Two live brass bars on the back of a mobile robot must be held apart from each other and from the steel panel they stand through. Please design their carrier. It sits on the panel's inner face.

Datum: midway between the bars, y sideways, z up.

The bars are 70 x 10, centred at z 9 and -9. Their back faces lie level with the panel's inner face, and each has M4 threads at y ±24. A cable's ring terminal, 8 across with a tail, must lie directly on the back of each bar, screwed at y -9, its tail running to y 5 and the lead on to y 15. The panel's opening is 76 x 34; M4 screws pass it at y ±44, z 0. Neighbouring parts leave y ±53 and z -33 to 34.

The charger gives 43.2 V and 5 A, and its tips push each bar inward with up to 30 N. Indoors, sometimes damp. 800 a year.

It must insulate in damp air and stay flat, so I choose acetal, which takes up little water. Every feature goes straight through, so laser cutting from 6 mm sheet makes the whole piece.

At 100 x 42 it overlaps the panel's opening on all sides and reaches the outer screws, yet stays clear of the fittings at ±53. Six holes of 4.5 mm take the two panel screws and the four for the bars.

The terminals must touch brass, not plastic, or the joint would loosen as the plastic creeps. Two windows of 38 x 8.6 let them lie on the bars. Their edges stop the tail, so a terminal can turn only a little when its screw is tightened. Between the windows 9.4 mm of plastic remains.

The tips push the block away from the panel, so it works as a beam between its outer screws: 60 N x 88/4 = 1320 N mm. Across the windows 149 mm³ remain, so 9 MPa, even without help from the bars.

The model, in CadQuery:

```python
"""Contact block, drawn flat about the brief's datum: x is its y, y is its z, and z runs from the panel's inner face into the robot.

CONTACT_Z and BLOCK_Z are heights above the floor; the datum lies at BLOCK_Z.
"""

import cadquery as cq

SIDES = (1, -1)  # left, right
CLEAR = {3: 3.4, 4: 4.5, 5: 5.5, 6: 6.6}  # clearance holes, ISO 273 medium
CONTACT_Z = (146, 128)
CONTACT_SCREWS = 24
TERMINAL_ROOM = (38, 8.6)
BLOCK, BLOCK_SCREWS, BLOCK_Z = (100, 42, 6), 44, sum(CONTACT_Z) / 2

screws = [(s * BLOCK_SCREWS, 0) for s in SIDES] + [(s * CONTACT_SCREWS, z - BLOCK_Z) for s in SIDES for z in CONTACT_Z]

terminal_rooms = (
    cq.Workplane("XY")
    .pushPoints([(0, z - BLOCK_Z) for z in CONTACT_Z])
    .rect(*TERMINAL_ROOM)
    .extrude(BLOCK[2])
    .edges("|Z")
    .fillet(2)
)

result = (
    cq.Workplane("XY")
    .rect(*BLOCK[:2])
    .extrude(BLOCK[2])
    .edges("|Z")
    .fillet(4)
    .cut(terminal_rooms)
    .cut(cq.Workplane("XY").pushPoints(screws).circle(CLEAR[4] / 2).extrude(BLOCK[2]))
)
```
